- Fixed frame of a filament feeder, on a motor's face. Datum: shaft axis and motor face; x right, y up, z outward.
- Motor: 42 mm square, 22 x 2 mm boss, M3 threads at x, y = ±15.5.
- The two lower threads take the printer's bracket screws, which pass through this part.
- A lever turns about (15.5, 15.5) on a 5.94 mm sleeve that stands on this part at z = 2.5. Its back sweeps the top left corner at z = 2.6.
- The lever must stop 5.2° below level. For this its back has a pocket, 8 mm wide and 3 mm deep, centred 22.9 mm left of the pivot.
- An 11 mm gear on the shaft sends 1.75 mm filament down at x = 6.2, z = 10, up to 2.3 mm off line during threading. A tube fitting, M6 with a 5 mm stud, enters from below.
- A spring, 7.6 mm wide, stands within 0.7 mm of x = -11, z = 10, on y = -12, and pushes down with up to 85 N. An M4 screw from below, at x = -11, holds its foot.
- Visible: orange, chip-proof. 20,000 a year.

A dyed finish that does not chip means anodising, and that means wrought aluminium: 6061, milled from extruded bar.

The part is a 2.5 mm plate with a block across its foot, 9 mm high and 16 mm deep. A 22.5 mm opening clears the boss. The 3.7 mm screw holes allow for play, and the top left one is countersunk so that its screw stays below the lever.

The lever's stop is a 4 mm lug, 2.5 mm high, milled in one with the plate. It stands in the lever's pocket, out of sight.

The outlet takes up the whole block. From below comes a 7.5 mm deep drilling with 6 mm of M6 thread, which leaves room under the tap. From above comes a 120° funnel, 6.5 mm wide, that catches filament 2.3 mm off line. Only 0.2 mm of straight 2 mm bore is left between them. The spring's M4 hole is threaded through the block, so its screw can be set from below.

The part in CadQuery (millimetres):

```python
"""Base."""

import cadquery as cq

FACE = 42
SCREW_SQUARE = 31
CORNER = SCREW_SQUARE / 2
BLOCK_H, OPENING_D, SCREW_HOLE_D = 9, 22.5, 3.7
CORNER_R = 2
TOP_CORNER_R = 3
EDGE = 0.4
PLATE_T, BLOCK_T, COUNTERSINK_D = 2.5, 16, 7
BLOCK_TOP = BLOCK_H - FACE / 2
OUTLET_X = 6.2
OUTLET_D = 6.5
SPRING_X = -11
FEED_Z, GUIDE_D, FUNNEL_ANGLE = 10, 2, 120
PORT_D, PORT_THREAD_L, PORT_DRILL_L = 6, 6, 7.5  # for the 5 mm stud of a PC4-M6 fitting, whose 4 x 2 tube runs on to the flat seat
LUG_ARM = 23
LUG_D = 4
LUG_H = 2.5
RETAINING_SCREW = (4, 14)
PITCH = {3: 0.5, 4: 0.7, 5: 0.8, 6: 1}  # ISO metric coarse threads

plate = (
    cq.Workplane("XY")
    .box(FACE, FACE, PLATE_T, centered=(True, True, False))
    .edges("|Z and >Y")
    .fillet(TOP_CORNER_R)
    .edges("|Z and <Y")
    .fillet(CORNER_R)
)

block = (
    cq.Workplane("XY", origin=(0, BLOCK_TOP - BLOCK_H / 2, 0))
    .box(FACE, BLOCK_H, BLOCK_T, centered=(True, True, False))
    .edges("|Z")
    .fillet(CORNER_R)
)

lug = (
    cq.Workplane("XY", origin=(CORNER - LUG_ARM, CORNER, PLATE_T))
    .circle(LUG_D / 2)
    .extrude(LUG_H)
)

base = (
    plate.union(block)
    .union(lug)
    .copyWorkplane(cq.Workplane("XY", origin=(0, 0, BLOCK_T)))
    .pushPoints([(0, 0)])
    .hole(OPENING_D)
    .rarray(SCREW_SQUARE, SCREW_SQUARE, 2, 2)
    .hole(SCREW_HOLE_D)
    .faces(">Z")
    .edges()
    .chamfer(EDGE)
)

base = (
    base.copyWorkplane(cq.Workplane("XY", origin=(0, 0, PLATE_T)))
    .pushPoints([(-CORNER, CORNER)])
    .cskHole(SCREW_HOLE_D, COUNTERSINK_D, 90)
)

base = (
    base.copyWorkplane(cq.Workplane("ZX", origin=(0, BLOCK_TOP, 0)))
    .pushPoints([(FEED_Z, SPRING_X)])
    .hole(RETAINING_SCREW[0])
    .pushPoints([(FEED_Z, OUTLET_X)])
    .cskHole(GUIDE_D, OUTLET_D, FUNNEL_ANGLE)
)

base = (
    base.copyWorkplane(cq.Workplane("XZ", origin=(0, -FACE / 2, 0)))
    .pushPoints([(OUTLET_X, FEED_Z)])
    .cboreHole(PORT_D - PITCH[PORT_D], PORT_D, PORT_THREAD_L, PORT_DRILL_L)
)

result = base
```
